Please design the piece that carries the charging contacts at the tail of a driverless truck. Twenty a year.

Datum: the tail plate's outer face, at the middle between the contacts.
- The contact block is 250 x 60 mm. Its four M6 screws stand on 226 x 36 mm and enter 8 mm.
- The contacts' faces stand 30 mm behind the block's seat. They must be at least 15 mm behind a steel guard that ends 70 mm from the datum face.
- Two live 48 V posts, 10 mm across flats, run forward through the tail plate at 34 mm to each side. A 4 mm sensor lead runs through the middle.
- A laser scanner sits below. Its top is 35 mm under the datum, and it reaches 47 mm rearward. Shelter it from falling debris.

The contacts are the truck's rearmost point, so they take any reversing bump. The tail plate is weldable steel.

The contacts must stand at least 85 mm behind the tail, and 30 mm of that is the contact block's. The piece must therefore be at least 55 mm deep. A 60 mm square bar gives 60 mm and puts the contacts 20 mm behind the guard.

Solid S235 bar, sawn to 260 mm and welded on, takes a bump without any folding or ribs. It needs only drilling and tapping.

The same 60 mm height backs the whole contact block. The bar's underside lies 30 mm below the datum, 5 mm above the scanner, and covers all of its 47 mm.

The live posts pass through 22 mm holes. A hexagon of 10 mm is 11.5 mm over its corners, so about 5 mm of air remains all round. The sensor lead has a 9 mm hole. The four M6 threads are 14 mm deep for screws that enter 8 mm.

CAD program (OpenSCAD, mm):

```openscad
// Dock bar. Its face for the charge block is up.

$fn = 96;

PITCH = 1;  // M6, ISO 261, coarse
CHARGE_HOLES = [226, 36];
CHARGE_STUD = 34;
DOCK_BAR = [260, 60, 60];  // it roofs the rear scanner, and brings the pads out behind everything else
eps = 0.01;

function grid(dx, dy, nx = 2, ny = 2) =
    [for (i = [0 : nx - 1], j = [0 : ny - 1]) [dx * (i - (nx - 1) / 2), dy * (j - (ny - 1) / 2)]];

// A hole right through, from z0 to z1.
module drum(d, z0, z1) {
    translate([0, 0, z0 - eps])
        cylinder(d = d, h = z1 - z0 + 2 * eps);
}

// A blind hole, down from the origin.
module bore(d, depth) {
    translate([0, 0, -depth])
        cylinder(d = d, h = depth + eps);
}

// Blind threads, drilled three pitches deeper.
module tapped(m, depth) {
    bore(m, depth);
    bore(m - PITCH, depth + 3 * PITCH);
}

TERMINALS = grid(2 * CHARGE_STUD, 0, 2, 1);

t = DOCK_BAR[2];

difference() {
    translate([-DOCK_BAR[0] / 2, -DOCK_BAR[1] / 2, 0])
        cube(DOCK_BAR);
    for (p = TERMINALS)
        translate(p) drum(22, 0, t);
    drum(9, 0, t);
    for (p = grid(CHARGE_HOLES[0], CHARGE_HOLES[1]))
        translate([p[0], p[1], t]) tapped(6, 14);
}
```
